- Purpose: a soft rest under the end of the limb in a prosthetic socket, so that the end neither hangs free nor strikes the floor.
- The socket's walls carry the wearer's weight. The limb's end should only touch.
- Datum: the socket's inner floor, flat and 50 mm across.
- From there the wall widens as a cone to about 65 mm across at 11 mm height, then steepens into the limb's shape.
- An air valve opens through the wall. Its hole starts about 21 mm above the floor and must stay free.
- It is put in from above, through the finished socket.
- The wearer has a liner on; sweat and daily wiping.
- 300 needed a year.

Light, even contact calls for something much softer than the liner, so this is polyurethane foam, moulded to shape and glued to the floor. Bare foam would soak up sweat and could not be wiped clean, so its top and edge need a closed skin: a thin, flexible polyurethane coat, sprayed into the mould before the foam.

The underside copies the socket's cone with 0.1 mm for glue, which centres the cushion when it drops in. The top is dished: 8 mm of foam in the middle and a rim about 14 mm above the floor. The limb's rounded end so lies in a bowl and touches over an area, not at a point. The rim also stays well below the valve's hole, so air can still leave.

Above the cone's widest line the edge slopes inward by 3 mm over 3 mm of height. That widest line is also where the mould parts, and both halves then pull off without an undercut.

CAD program (build123d, mm):

```python
"""End cushion. Heights count from the socket's base, so the inner floor, on which the cushion lies, is at 21.6.

The laminate is the socket's outer wall, and the anchor is the steel cup in its base.
"""

from math import cos, radians, sin
from build123d import *

SOCKET_ROWS = (
    (0, -28, 28, 28, 2, 2),
    (4, -32, 32, 32, 2, 2),
    (10, -34, 34, 34, 2, 2),
    (20, -35, 35, 35, 2, 2),
    (32, -37, 37, 37, 2, 2),
    (48, -41, 41, 41, 2, 2),
    (64, -49, 49, 45, 2.1, 2),
    (80, -52, 51, 48, 2.2, 2),
    (96, -53, 51, 49, 2.2, 2),
    (112, -51, 51, 50, 2.3, 2),
    (128, -48, 52, 50, 2.3, 1.9),
    (144, -46, 53, 50, 2.4, 1.9),
    (160, -45, 53, 50, 2.4, 1.9),
    (176, -48, 53, 51, 2.4, 1.9),
    (192, -54, 53, 52, 2.4, 1.9),
    (208, -53, 58, 52, 2.4, 2),
    (224, -52, 59, 51, 2.4, 2.1),
    (240, -52, 58, 49, 2.4, 2.2),
    (256, -51, 57, 47, 2.4, 2.2),
    (272, -50, 56, 46, 2.4, 2.2),
)
KNEE_ROW = 15  # above the condyles the inner wing leans out as far as the outer one leans in, so the way in keeps the knee's width
LAMINATE_END_T = 3.7
END_ROW = 4
SOCKET_WALL, SOCKET_FLOOR, SOCKET_SUNK = 1.2, 2.1, 1.5  # the inner wall, its floor, and how deep that lies in the anchor
CUSHION_T, CUSHION_LIP = 8, 3  # the pad under the limb's end
ANCHOR_MOUTH_D = 52
ANCHOR_TOP = 21
BOND_LINE = 0.1
INNER_SIDE = [(row[3] if k <= KNEE_ROW else 2 * SOCKET_ROWS[KNEE_ROW][3] - row[3],) for k, row in enumerate(SOCKET_ROWS)]


def blend(rows, t, closed=False):
    """The row at t on the smooth curve that the guide rows pull along; an open curve ends in its first and last row."""
    k = int(t // 1) if closed else max(0, min(int(t), len(rows) - 2))
    f = t - k
    weights = ((1 - f) ** 3, 3 * f**3 - 6 * f**2 + 4, -3 * f**3 + 3 * f**2 + 3 * f + 1, f**3)
    if closed:
        near = [rows[(k + i) % len(rows)] for i in (-1, 0, 1, 2)]
    else:
        near = [[2 * a - b for a, b in zip(*rows[:2])], *rows, [2 * b - a for a, b in zip(*rows[-2:])]][k:k + 4]
    return [sum(w * v for w, v in zip(weights, column)) / 6 for column in zip(*near)]


def oval(angle, a, b, fullness):
    """The point at that angle of an oval with half axes a and b; a fullness of 2 is an ellipse, more is squarer."""
    c, s = cos(radians(angle)), sin(radians(angle))
    r = (abs(c / a) ** fullness + abs(s / b) ** fullness) ** (-1 / fullness)
    return r * c, r * s


def socket_point(angle, row, inset=0):
    """A point of the socket's outside, or one so far inside it; the angle counts from the front."""
    z, back, front, half, n_back, n_front = blend(SOCKET_ROWS, row)
    reach, fullness = (front, n_front) if cos(radians(angle)) >= 0 else (-back, n_back)
    if sin(radians(angle)) > 0:
        half = blend(INNER_SIDE, row)[0]
    return Vector(*oval(angle, reach - inset, half - inset, fullness), z)


def cup_r(z, inset=0):
    """Radius of the laminate's conical inside between the anchor's mouth and END_ROW, or of a cone so far inside it."""
    top = socket_point(0, END_ROW, LAMINATE_END_T)
    return ANCHOR_MOUTH_D / 2 + (top.X - ANCHOR_MOUTH_D / 2) * (z - ANCHOR_TOP) / (top.Z - ANCHOR_TOP) - inset


inset, floor, top = 2 * BOND_LINE + SOCKET_WALL, ANCHOR_TOP - SOCKET_SUNK + SOCKET_FLOOR, socket_point(0, END_ROW).Z
lip = (cup_r(top, inset) - CUSHION_LIP, top + CUSHION_LIP)
with BuildPart() as cushion:
    with BuildSketch(Plane.XZ):
        with BuildLine():
            Polyline((0, floor + CUSHION_T), (0, floor), (cup_r(floor, inset), floor), (cup_r(top, inset), top), lip)
            TangentArc((0, floor + CUSHION_T), lip, tangent=(1, 0))
        make_face()
    revolve(axis=Axis.Z)

result = cushion.part
```
